When the transformer's core is lowered into its tank, nobody can see its feet. Four pins on the tank floor must guide them into place and then stop them from shifting. Design the pin.

Heights count from the floor's upper face. The floor is 4 mm steel with a 10.2 mm hole at each pin's place, 176 mm either side of the tank's middle and 410 mm either way along it. Each foot is 12 mm thick, has a 24 mm hole for the pin, and comes to rest with its underside at 5 mm. On the way down it can be 7 mm out in both directions at once. The core's weight is carried elsewhere.

There is hot oil above the floor and open air below, so the place must stay oil-tight. A jig for drilling the cover bolts' holes in the tank's upper frame also stands on the four pins, so their positions count. Yearly need: 2,400.

Two things set the shape: catching a foot that is off its place, and holding it afterwards. A foot 7 mm out both ways is 9.9 mm out on the diagonal. The point is 2 mm across, so in a 24 mm hole it still enters at 11 mm. From there a cone 18 mm high leads up to the full 20 mm diameter, which leaves 2 mm of play all round. The cylinder reaches 20 mm above the floor, past the foot's upper face at 17, so the foot rests against a straight side.

Below, a 10 mm spigot places the pin within 0.1 mm in the floor's hole, which the drilling jig needs. It is 3 mm long, so nothing sticks out under the 4 mm floor. A 3 mm bevel round the base takes the weld that seals the hole, and keeps the bead low under the foot.

The pin is round throughout, so it is turned from bar, in S235 because it is welded.

The model, in build123d:

```python
"""Floor pin. Its point finds a core foot's hole even when the foot is 7 mm out both ways. Its spigot places it in the floor, and an oil-tight weld lies in the bevel"""

from build123d import *

floor_pin_d = 20
floor_pin_land = 20
floor_pin_tip = 2
floor_pin_height = 38
floor_pin_bevel = 3
floor_pin_spigot = (10, 3)


def outline(corners, plane=Plane.XZ):
    """A closed outline through (u, v) corners; a third number rounds that corner."""
    with BuildSketch(plane) as sketch:
        with BuildLine():
            Polyline(*[c[:2] for c in corners], close=True)
        make_face()
        for u, v, radius in (c for c in corners if len(c) == 3):
            fillet(sketch.vertices().sort_by_distance((u, v, 0))[0], radius)
    return sketch.sketch


r, spigot, low = floor_pin_d / 2, floor_pin_spigot[0] / 2, -floor_pin_spigot[1]
with BuildPart() as pin:
    revolve(outline([(0, low), (spigot, low, 0.5), (spigot, 0), (r - floor_pin_bevel, 0), (r, floor_pin_bevel), (r, floor_pin_land),
                     (floor_pin_tip / 2, floor_pin_height), (0, floor_pin_height)]), Axis.Z)

result = pin.part
```
